Seal a small button panel on the side of the robot's frame. The panel is a flat 3 mm steel plate, 122 × 44 mm with 6 mm corners. It is held by two M6 screws on its long centreline, 52 mm to each side of the middle, which go into the casting.

Behind it the casting has an opening of 84 × 22 mm with 8 mm corners. Four buttons stand on the same centreline, 10 and 30 mm to each side. Their nuts, 14 mm across flats, lie against the back of the plate and must stay free. The casting's face is painted but not machined, so expect it to be a little uneven.

It should keep out dust and hose water, IP65, indoors, and survive being opened now and then. One for each of 600 robots a year.

An unmachined face needs something soft that follows it. I use closed-cell EPDM foam, 3 mm thick, squeezed to 2 mm: that evens out small bumps, and closed cells do not soak up water. A steel-rule die cuts the outline and all openings in one stroke.

Nothing hard stops the plate at 2 mm, and an M6 screw pulled tight would crush the foam. So bring both screws down until the plate just touches the foam all round, then give each one full turn more, by halves: the thread's pitch is 1 mm. Medium thread locker keeps them there, as foam is too soft to hold a screw tight, and they still come undone with a hand key.

The outline follows the plate, so nothing sticks out for a hose jet to lift. The window follows the casting's opening and leaves about 3 mm round the corners of the nuts. Above and below it there is a sealing band of 11 mm.

The narrow places are at the screws. With 7 mm holes, 6.5 mm of foam remain toward the window and 5.5 mm toward the end, right where the screws press hardest.

The model, in FreeCAD:

```python
"""Button gasket."""

import FreeCAD as App
import Part
from FreeCAD import Vector

KEYPAD_WINDOW = (84, 22, 8)
GASKET_T = 3
KEYPAD_SCREWS = [(-52, 0), (52, 0)]
BUTTON_PLATE = (122, 44, 6)
COVER_HOLE = 7


def rounded_box(length, width, corner):
    """A plate centred on the origin, with its upright edges rounded."""
    box = Part.makeBox(length, width, GASKET_T, Vector(-length / 2, -width / 2, 0))
    return box.makeFillet(corner, [e for e in box.Edges if e.BoundBox.ZLength > GASKET_T / 2])


holes = [Part.makeCylinder(COVER_HOLE / 2, GASKET_T, Vector(x, y, 0)) for x, y in KEYPAD_SCREWS]
window = rounded_box(*KEYPAD_WINDOW)

result = rounded_box(*BUTTON_PLATE).cut([window] + holes)
Part.show(result)
```
